A cover must keep fingers from live wiring round five circuit breakers on the back of a power cabinet; 800 a year. Measure from the mounting plate's face, the breakers' middle and their centre line. The breakers form a block 267 mm wide. Their shoulders reach 59.5 mm out, and their noses, 45 mm high, stand further out and must stay in reach. On the same rail an earth block and a neutral block, each 36 mm wide, have their middles 160 mm to either side and reach 60.5 mm out. A fixed outlet shelf, 405 mm wide and 60 mm deep, closes the top at 190 mm up. A cable enters through the plate 170 mm to the left, seen from behind the cabinet, and 62 mm down, in a grommet 48 mm across. M4 threads wait 216 mm to each side, at 45 mm down and 145 mm up. Other screw heads begin 226 mm to each side, and another panel 95 mm down. The cover must come off with no wire attached.

Since the outlets stay on their own shelf, this part can be a plain cover, open at the top. I punch it on a turret from 1.5 mm DC01 and fold it, which needs no special tool at 800 a year.

It is 63 mm deep, so the front's inside face lies 61.5 mm out, which leaves 1 mm over the earth and neutral blocks and 2 mm over the breakers' shoulders. A depth of 62 mm would still clear the shoulders, but leave no gap at the blocks, and a small error in the folds would hold the ears off the plate. A window 268 × 46 mm lets the noses through with 0.5 mm all round, too little for a finger. It is 410 mm wide outside, which leaves 1 mm on each side of the shelf.

The floor lies 90 mm below the breakers' line, just under the cable's grommet, so the entry is covered too. Ears 18 mm wide turn outward from the sides and take four M4 screws from the rear. They end 223 mm from the middle, short of the neighbouring screw heads.

CAD program (CadQuery, mm):

```python
"""Distribution box.

x = 0 is the breakers' middle, with +x to the left as seen from behind the cabinet. y = 0 is the plate's face.
z = 0 is the cover's underside, 90 below the breakers' centre line; BOX_Z, BOX_SCREW_Z and BREAKER_Z count from the ground on which the cabinet stands.
"""

import cadquery as cq

COVER_T = 1.5
NOSE_WINDOW = 46
BOX_X, BOX_Z, BOX_D, BOX_EAR = 205, (1140, 1420), 63, 18  # the depth leaves 1 over the earth and neutral blocks
BOX_SCREW_X = 216
BOX_SCREW_Z = (1185, 1375)
BREAKER_Z = 1230
BREAKER_W = 53.4
BREAKER_X = [BREAKER_W * k for k in range(-2, 3)]
CLEAR = {4: 4.5}

BEND = 2 * COVER_T  # outside bend radius, also the corner notch
HEIGHT = BOX_Z[1] - BOX_Z[0]

# Front sheet (away from the plate), side flanges and ears
box = (
    cq.Workplane("XY", origin=(0, 0, BEND))
    .moveTo(0, BOX_D)
    .lineTo(BOX_X - BEND, BOX_D)
    .tangentArcPoint((BOX_X, BOX_D - BEND), relative=False)
    .lineTo(BOX_X, 2 * COVER_T)
    .tangentArcPoint((BOX_X + COVER_T, COVER_T), relative=False)
    .lineTo(BOX_X + BOX_EAR, COVER_T)
    .lineTo(BOX_X + BOX_EAR, 0)
    .lineTo(BOX_X + COVER_T, 0)
    .tangentArcPoint((BOX_X - COVER_T, BEND), relative=False)
    .lineTo(BOX_X - COVER_T, BOX_D - BEND)
    .tangentArcPoint((BOX_X - BEND, BOX_D - COVER_T), relative=False)
    .lineTo(0, BOX_D - COVER_T)
    .close()
    .extrude(HEIGHT - BEND)
    .mirror("YZ", union=True)
)

# Bottom flange
bottom = (
    cq.Workplane("YZ", origin=(-(BOX_X - BEND), 0, 0))
    .moveTo(0.5, 0)
    .lineTo(BOX_D - BEND, 0)
    .tangentArcPoint((BOX_D, BEND), relative=False)
    .lineTo(BOX_D, 3 * COVER_T)
    .lineTo(BOX_D - COVER_T, 3 * COVER_T)
    .lineTo(BOX_D - COVER_T, BEND)
    .tangentArcPoint((BOX_D - BEND, COVER_T), relative=False)
    .lineTo(0.5, COVER_T)
    .close()
    .extrude(2 * (BOX_X - BEND))
)
box = box.union(bottom)

# Breaker window
window = (
    cq.Workplane("XZ", origin=(0, BOX_D, BREAKER_Z - BOX_Z[0]))
    .rect(BREAKER_X[-1] - BREAKER_X[0] + BREAKER_W + 1, NOSE_WINDOW)
    .extrude(COVER_T)
)

# Screw holes in the ears
screws = (
    cq.Workplane("XZ")
    .pushPoints([(x, z - BOX_Z[0]) for z in BOX_SCREW_Z for x in (-BOX_SCREW_X, BOX_SCREW_X)])
    .circle(CLEAR[4] / 2)
    .extrude(-COVER_T)
)

result = box.cut(window).cut(screws)
```
